One stub axle for a model aircraft's main wheel, please. Everything is measured from the middle of the boss that holds it.

The boss is 9.5 mm long with a 5 mm bore and an M3 set screw square to the bore at its middle. The wheel has a 5 mm bore, is up to 18 mm wide, and its centre plane stands 15 mm out. It has to spin freely and come off with hand tools, and it mustn't work loose. A landing brings 69 N across the axle at the wheel's centre and 23 N along it. Wet grass is normal. The year's quantity is 6,000.

Bright bar at 4.9 mm runs in both 5 mm bores without turning the whole length, so the lathe only cuts details. At the boss's face the landing gives 69 × 10.25 = 707 N mm, or 61 MPa, which free-cutting steel takes easily; zinc plating covers the wet.

At the boss's middle I turn a neck of 4.2 mm, 3.15 mm long. The set screw drops into it, so the axle can't slide out even if the screw slackens a little, and no angle has to be found. Near the tip a 3.2 mm groove, 0.7 mm wide, takes an E-clip that keeps the wheel on.

The axle is 36 mm long and leaves 23.7 mm between boss and clip, so an 18 mm wheel is centred with spacers. Both ends are rounded to 0.9 mm.

The model, in FreeCAD:

```python
"""Axle. For a wheel with a 5 mm bore; the origin is the middle of the boss."""

import FreeCAD as App
import Part
from FreeCAD import Vector

FLAT_AT = 2.1
BOSS_L = 9.5
AXLE_D = 4.9
AXLE_L = 36
AXLE_BACK = 1.1
AXLE_DOME = 0.9
AXLE_NECK_L = 3.15  # for the set screw
CLIP_GROOVE = 3.2
CLIP_T = 0.6
CLIP_FROM_TIP = 1.1


def ring(r0, r1, z0, z1):
    """A ring about the Z axis, between its radii and its ends."""
    outer = Part.makeCylinder(r1, z1 - z0, Vector(0, 0, z0))
    inner = Part.makeCylinder(r0, z1 - z0, Vector(0, 0, z0))
    return outer.cut(inner)


AXLE_FROM = -BOSS_L / 2 - AXLE_BACK
AXLE_TO = AXLE_FROM + AXLE_L
CLIP_AT = AXLE_TO - CLIP_FROM_TIP - CLIP_T
CLIP_GROOVE_AT, CLIP_GROOVE_W = CLIP_AT - 0.05, 0.7

axle = Part.makeCylinder(AXLE_D / 2, AXLE_L, Vector(0, 0, AXLE_FROM))
axle = axle.makeFillet(AXLE_DOME, [e for e in axle.Edges if isinstance(e.Curve, Part.Circle)])
axle = axle.cut(ring(FLAT_AT, AXLE_D, -AXLE_NECK_L / 2, AXLE_NECK_L / 2))
axle = axle.cut(ring(CLIP_GROOVE / 2, AXLE_D, CLIP_GROOVE_AT, CLIP_GROOVE_AT + CLIP_GROOVE_W))

result = axle
Part.show(result)
```
